A rocker with two track rollers swings 9° each way on this pin, which stands out from a bracket on a vehicle's flank. Outward from the bracket's face, the bracket has a 20 mm bore 35 deep with an M8 thread at its bottom; the rocker has two bushes of 20 mm bore at 1.7 to 16.7 and 19.2 to 34.2, each with a 30 mm flange: the inner one's reaches in to 0.2, the outer one's out to 35.7, inside a 31 mm recess that opens at 41.7. An O-ring between rocker and bracket seals the inner bush. Shocks reach 4 kN across the pin at 21.7 mm, mud must stay out of the bushes, and the yearly need is 80.

The pin is a cantilever: 4000 N × 21.7 mm = 87 N m at the bracket's face. A journal of 19.96 mm with a 9 mm bore has 748 mm³, so it sees 116 MPa, easy for 42CrMo4. It is nickel-finished against rust.

The bore lets one M8 countersunk screw pull the pin onto the bottom of the bracket's hole. The pin's length then sets the rocker's play, not the screw's torque: the head starts at 35.9 mm, 0.2 beyond the bush's flange.

The head is 30.6 mm across and 6 thick, and fills the recess. A groove round it leaves 1.6 mm for an O-ring of 2 mm cord, a squeeze of 20 %, which seals the outer bush. Journal and bore are turned in one chucking, then the head in a collet.

The model, in FreeCAD:

```python
"""Pivot pin. z runs outward from the vehicle's hull; the bracket's face, from which the brief measures, lies at NOTCH_Z = 71.3."""

import FreeCAD as App
import Part
from FreeCAD import Vector

CLEAR = {3: 3.4, 4: 4.5, 5: 5.5, 6: 6.6, 8: 9, 10: 11, 12: 13}
SUNK_HEAD = 2.24  # ISO 10642 head over thread
PLAY = 0.04
HULL_X = 207
TRACK_X = 300
ROCKER_W = 40
PIVOT_D = 20
BUSH_FLANGE = 1.5
PIVOT_SUNK = 35
PIVOT_GAP = BUSH_FLANGE + 0.2
BRACKET_OUT = TRACK_X - HULL_X - PIVOT_GAP
NOTCH_Z = BRACKET_OUT - ROCKER_W / 2
PIVOT_HEAD_D = 30.6
PIVOT_HEAD_T = 6
PIVOT_RECESS = 7.5
PIVOT_GROOVE_D = 27.8
PIVOT_GROOVE_W = 2.65
PIVOT_HEAD = NOTCH_Z + ROCKER_W - PIVOT_RECESS + 2 * PIVOT_GAP  # from the hull


def half_section(points):
    """Corners (r, z) of a round piece."""
    corners = [Vector(r, 0, z) for r, z in points]
    return Part.Face(Part.makePolygon(corners + corners[:1]))


PIVOT_TOP, PIVOT_RING_Z = PIVOT_HEAD + PIVOT_HEAD_T, PIVOT_HEAD + PIVOT_HEAD_T / 2
PIVOT_GROOVE = [(d / 2, PIVOT_RING_Z + s * PIVOT_GROOVE_W / 2) for d, s in ((PIVOT_HEAD_D, -1), (PIVOT_GROOVE_D, -1), (PIVOT_GROOVE_D, 1), (PIVOT_HEAD_D, 1))]
PIVOT_SECTION = [
    (CLEAR[8] / 2, NOTCH_Z - PIVOT_SUNK),
    (PIVOT_D / 2 - PLAY / 2 - 1, NOTCH_Z - PIVOT_SUNK),
    (PIVOT_D / 2 - PLAY / 2, NOTCH_Z - PIVOT_SUNK + 1),
    (PIVOT_D / 2 - PLAY / 2, PIVOT_HEAD),
    (PIVOT_HEAD_D / 2, PIVOT_HEAD),
    *PIVOT_GROOVE,
    (PIVOT_HEAD_D / 2, PIVOT_TOP - 0.5),
    (PIVOT_HEAD_D / 2 - 0.5, PIVOT_TOP),
    (SUNK_HEAD * 4, PIVOT_TOP),
    (CLEAR[8] / 2, PIVOT_TOP - SUNK_HEAD * 4 + CLEAR[8] / 2),
]

pin = half_section(PIVOT_SECTION).revolve(Vector(0, 0, 0), Vector(0, 0, 1), 360)

result = pin
Part.show(result)
```
